A gear is wanted for the middle of a small reduction train, 10,000 a year. It rides loose on the output shaft, which itself turns more slowly, and passes the motion from one neighbour to the next. Heights are along the shaft from the housing's joint, in mm.

- Shaft: 5.4 diameter, acetal.
- Driven by a nylon gear with 9 teeth, module 0.5, 20°, shifted by +0.4 module, tip radius 2.9, on an axis 11.25 away; its teeth run from -2.7 to 1.0. Ratio 4:1.
- Drives a nylon gear with 30 teeth, module 0.5, 20°, shifted by -0.4 module, tip radius 7.9, on that same axis, face 3.1 to 4.7. Ratio 2:1.
- Below: a housing boss at -1.45, and another gear's tooth tips at -1.7. Above: a gear fixed on the shaft, from 5.1.
- Inner wall of the housing: 9.9 from the shaft's axis.
- 800 rpm. 0.033 N m when the car's wheel is held.
- Greased once, for life.

Two ratios on one pair of axes give 36 teeth below and 15 above, since 36 + 9 and 15 + 30 both make 45. Both partners are nylon, so I choose acetal, and mould the two rows as one piece.

The 36-tooth row is 2 mm wide, from -1.3 to 0.7. Its tips reach 9.45 mm and clear the housing by 0.45. The 15-tooth row runs on to 4.95 and stops 0.15 mm under the fixed gear.

The small row carries the load: 33 N mm / 3.75 mm = 9 N. A shift of 0.4 module thickens its teeth, and 0.2 mm radii round their roots. The shaft sets the limit here. With a 5.55 mm bore only 0.47 mm of wall is left under the roots; it can lean on the shaft inside it, but it is the weakest place. The bore is acetal on acetal, and so relies on the grease.

The part in build123d (millimetres):

```python
"""Large gear."""

import math
from build123d import *

SHAFT_D = 5.4
SHAFT_L = 37
END_PLAY = 0.15
SHAFT_PLAY = 0.15
MODULE, PRESSURE, BACKLASH = 0.5, 20, 0.1
LARGE_TEETH = 36
STEP_TEETH = 15
LARGE_FORM = (-0.4, 1.3, 1.1, 0, 1)
STEP_FORM = (0.4, 1.05, 1.4, 0.4, 0)
LARGE_Z = -1.3
LARGE_W = 2
OUTPUT_Z = 5.1


def polar(r, angle):
    return r * math.cos(angle), r * math.sin(angle)


def involute(angle):
    return math.tan(angle) - angle


def half_tooth(teeth, form, r):
    """Half the angle that a tooth spans at radius r."""
    alpha, pitch_r, (shift, *_, share) = math.radians(PRESSURE), MODULE * teeth / 2, form
    thickness = MODULE * (math.pi / 2 + 2 * shift * math.tan(alpha)) - share * BACKLASH
    return thickness / (2 * pitch_r) + involute(alpha) - involute(math.acos(min(pitch_r * math.cos(alpha) / r, 1)))


def spur(teeth, form):
    """An involute wheel with one tooth on +x."""
    pitch_r, (shift, addendum, dedendum, rounding, _) = MODULE * teeth / 2, form
    root, tip = pitch_r + MODULE * (shift - dedendum), pitch_r + MODULE * (shift + addendum)
    foot = max(root - 0.05, pitch_r * math.cos(math.radians(PRESSURE)))
    flank = [(r, half_tooth(teeth, form, r)) for r in (foot, (foot + tip) / 2, tip)]
    with BuildSketch() as tooth:
        with BuildLine():
            for way in (1, -1):
                ThreePointArc(*[polar(r, way * a) for r, a in flank])
            Line(polar(tip, -flank[-1][1]), polar(tip, flank[-1][1]))
            Polyline(polar(foot, flank[0][1]), (0, 0), polar(foot, -flank[0][1]))
        make_face()
    with BuildSketch() as wheel:
        Circle(root)
        with PolarLocations(0, teeth):
            add(tooth.sketch)
        if rounding:
            fillet(wheel.vertices().sort_by_distance((0, 0, 0))[:2 * teeth], MODULE * rounding)
    return wheel.sketch


teeth = LARGE_TEETH
form = LARGE_FORM
z = LARGE_Z
width = LARGE_W
top = OUTPUT_Z - END_PLAY
bore = SHAFT_D + SHAFT_PLAY

with BuildPart() as gear:
    with BuildSketch(Plane.XY.offset(z)):
        add(spur(teeth, form))
    extrude(amount=width, dir=(0, 0, 1))
    with BuildSketch(Plane.XY.offset(z + width)):
        add(spur(STEP_TEETH, STEP_FORM))
    extrude(amount=top - z - width, dir=(0, 0, 1))
    Cylinder(bore / 2, SHAFT_L, mode=Mode.SUBTRACT)

result = gear.part
```
